Rain that enters the hinge gap of a rover's lifting side door has to be caught and led outside, away from the electronics below. Measured from the vehicle's middle and the top of its 2 mm aluminium deck, the gap lies 448 mm out and 17 mm down, and is 794 mm long. The deck's underside is flat out to 417 mm and can carry the part. A frame tube ends 405 mm out, and the door's stiffeners come in to 484 mm. Two 12 mm hoses, 420 mm to the front and to the rear of the door's middle and 448 mm out, take the water down into the wheel arches. The rover works on slopes of 10°. Each has two doors, and five rovers are built a year.

This is a channel hung from the deck, and at ten a year a laser-cut strip with two bends is enough. It is 2 mm 5052 sheet, like the deck, so it can be welded to it and coated with it.

The inner leg stands 408 mm out, 3 mm clear of the frame tube, and reaches up to the deck's underside. The floor lies 50 mm below the deck's top, and a 12 mm lip closes the outer side at 470 mm. That puts the hinge gap over the channel with 20 mm to the lip, and leaves 14 mm to the door's stiffeners.

At 880 mm the channel runs 43 mm past each end of the gap and 20 mm past the hoses. Its 12.4 mm holes sit at both ends, so the water finds a drain whether the rover points uphill or downhill. The open ends are stopped with polyurethane sealant, as high as the lip. The hoses need it too: they are 0.4 mm loose in their holes, and without it nothing would hold them or keep water from running down their outsides on to the electronics. Each is bonded in with a bead all round, under the channel's floor, its end no higher than the floor's upper face. The hoses are polyurethane as well, since the sealant would peel from EPDM. It all goes on after coating, before the deck is fitted.

CAD program (FreeCAD, mm):

```python
"""Gutter."""

import FreeCAD as App
import Part
from FreeCAD import Vector

SKIN = 2
SKIN_R = 2
GUTTER_Y, GUTTER_DEPTH, GUTTER_LIP, DRAIN_XY, DRAIN_D = (408, 470), 50, 12, (420, 448), 12  # under each door's hinge gap


def bore(shape, d, z0, z1, at=((0, 0),)):
    for x, y in at:
        shape = shape.cut(Part.makeCylinder(d / 2, abs(z1 - z0), Vector(x, y, min(z0, z1))))
    return shape


def rounded(shape, corners, radius):
    """Rounds the edges along X that run through the (y, z) corners."""
    middles = [Vector(0, y, z) for y, z in corners]
    edges = [e for e in shape.Edges if any(e.CenterOfMass.distanceToPoint(m) < 0.01 for m in middles)]
    return shape.makeFillet(radius, edges)


def folded(line, inner, radius, t, length):
    """A bent sheet along X, between its outer and inner lines in YZ."""
    points = [Vector(-length, y, z) for y, z in line + inner[::-1]]
    sheet = Part.Face(Part.makePolygon(points + points[:1])).extrude(Vector(2 * length, 0, 0))
    sheet = rounded(sheet, line[1:-1], radius + t)
    return rounded(sheet, inner[1:-1], radius)


GUTTER_LINE = [(GUTTER_Y[0], -SKIN), (GUTTER_Y[0], -GUTTER_DEPTH), (GUTTER_Y[1], -GUTTER_DEPTH), (GUTTER_Y[1], GUTTER_LIP - GUTTER_DEPTH)]
INNER_LINE = [
    (GUTTER_Y[0] + SKIN, -SKIN),
    (GUTTER_Y[0] + SKIN, SKIN - GUTTER_DEPTH),
    (GUTTER_Y[1] - SKIN, SKIN - GUTTER_DEPTH),
    (GUTTER_Y[1] - SKIN, GUTTER_LIP - GUTTER_DEPTH),
]

# its ends are stopped with sealant, and the hoses are bonded into its holes from below
gutter = folded(GUTTER_LINE, INNER_LINE, SKIN_R, SKIN, DRAIN_XY[0] + 20)
gutter = bore(gutter, DRAIN_D + 0.4, -GUTTER_DEPTH, SKIN - GUTTER_DEPTH, [(s * DRAIN_XY[0], DRAIN_XY[1]) for s in (-1, 1)])

result = gutter
Part.show(result)
```
